Task: the plate between a camera yoke and the soft mounts from which it hangs. x left, y aft, z up.

- The yoke's open top lies at z 23.5. Its outline is an oblong 48.6 × 17 with round ends, centred at y −64. Fixing points are at (±17.9, −58).
- The camera's 5.6 mm journals lie in slots of the yoke, open upward, on an axis at y −68, z 14. They occupy x ±15.5 to ±17.9 and must not jump out.
- Four soft mounts at (±11.5, −75) and (±11.5, −60.5) have 3.6 mm necks made for a plate 1.1 thick.
- The nose floor is 4.8 mm above the mounts' seat.
- Leads with a 3 × 5.4 plug pass at (−19.9, −66).
- The level camera's top is 7.1 above the axis. The tilt drive, 12 mN m at most, finds its zero by running against something fixed there.

The hung mass is 10 g. Expect 60,000 a year.

The mounts' necks settle the thickness at 1.1 mm. The rear mounts fall within the yoke's outline but the front ones lie ahead of it, so the oblong gets a tongue 34.4 mm wide that runs forward to y −78.6.

Four 3.7 mm holes take the necks. Ribs 1.6 mm high on top stiffen the tongue and leave 3.2 mm to the nose floor. Two tabs reach down into the journals' slots and end 2.95 mm above the axis, 0.15 mm over the journals, so these turn freely but can't lift.

A bar under the plate, 7 mm ahead of the axis, meets the camera's top when it is level. Peak torque presses on it with 12 / 7 = 1.7 N. With the stop on this plate, the zero doesn't shift when the soft mounts move.

It is an ABS injection moulding parted at the plate's edge: ribs form on one side, tabs and bar on the other. An 11 mm window is left in the middle.

The part in CadQuery (millimetres):

```python
"""Gimbal plate. Closes the yoke, holds the trunnions down and hangs on the dampers"""

import cadquery as cq

WALL = 1.1
RIB = 1.1
SMALL_SCREW_CLEAR = 1.7
TILT_AT = (0, -68, 14)
CAMERA = (31, 14.4, 10.5, 5.5)  # width, height, depth ahead of and behind the axis
TRUNNION, TRUNNION_PLAY = (5.6, 3.4, 2.4), 0.3  # diameter, bore, length
YOKE_GAP, YOKE_R, YOKE_Y, YOKE_Z = 15.8, 8.5, -64, (9.3, 23.5)
YOKE_SCREW = (17.9, -58)
YOKE_CABLE = (-19.9, -66)
DAMPERS = [(11.5, -75), (11.5, -60.5)]
DAMPER = (3.6, 7.7, 5.4, 0.8)
PLUG_WAY = (3.2, 5.6)


def both(points):
    """Points of the left side with their twins on the right; a half outline becomes a whole one."""
    return [*points, *((-p[0], *p[1:]) for p in reversed(points))]


def rounded_plate(x, y, width, height, radius):
    """A rectangle with rounded corners, as thick as the plate and level with it."""
    return (
        cq.Workplane("XY", origin=(x, y, YOKE_Z[1]))
        .rect(width, height)
        .extrude(WALL)
        .edges("|Z")
        .fillet(radius)
    )


_, y, z = TILT_AT
z1, tongue = YOKE_Z[1], YOKE_GAP + RIB + 0.3

holes = (
    cq.Workplane("XY", origin=(0, 0, z1))
    .pushPoints(both(DAMPERS))
    .circle(DAMPER[0] / 2 + 0.05)
    .extrude(WALL)
    .pushPoints(both([YOKE_SCREW]))
    .circle(SMALL_SCREW_CLEAR / 2)
    .extrude(WALL)
)
part = (
    cq.Workplane("XY", origin=(0, YOKE_Y, z1))
    .slot2D(2 * (YOKE_GAP + YOKE_R), 2 * YOKE_R)
    .extrude(WALL)
    .union(rounded_plate(0, DAMPERS[0][1] + 1.4, 2 * tongue, 10, 2))
    .cut(rounded_plate(0, YOKE_Y - 2, 11, 11, 2))
    .cut(holes)
    .cut(rounded_plate(*YOKE_CABLE, *PLUG_WAY, 0.5))
)

# Drafted tongues over the trunnions, drawn looking down: local x is y, local y is x
tongue_x = YOKE_GAP + WALL / 2
part = part.union(
    cq.Workplane("YX", origin=(0, 0, z1 + 0.3))
    .pushPoints([(y, tongue_x), (y, -tongue_x)])
    .rect(TRUNNION[0], WALL)
    .extrude(z1 + 0.3 - z - (TRUNNION[0] + TRUNNION_PLAY) / 2, taper=0.6)
)

ribs = (
    (6.5, DAMPERS[0][1] - 2.5, YOKE_Y + YOKE_R - 0.5),
    (YOKE_GAP + RIB / 2, DAMPERS[0][1] - 2, YOKE_SCREW[1] - 2.2),
)
for x, y0, y1 in ribs:
    part = part.union(
        cq.Workplane("XY", origin=(0, 0, z1 + 0.6))
        .pushPoints(both([(x, (y0 + y1) / 2)]))
        .rect(RIB, y1 - y0)
        .extrude(WALL + 1.0)
    )

# The tilt drive finds its zero against this stop
stop_z = z + CAMERA[1] / 2 - 0.05
part = part.union(
    cq.Workplane("XY", origin=(0, y - 7, stop_z))
    .rect(6, 1.2)
    .extrude(z1 + 0.3 - stop_z)
)

result = part
```
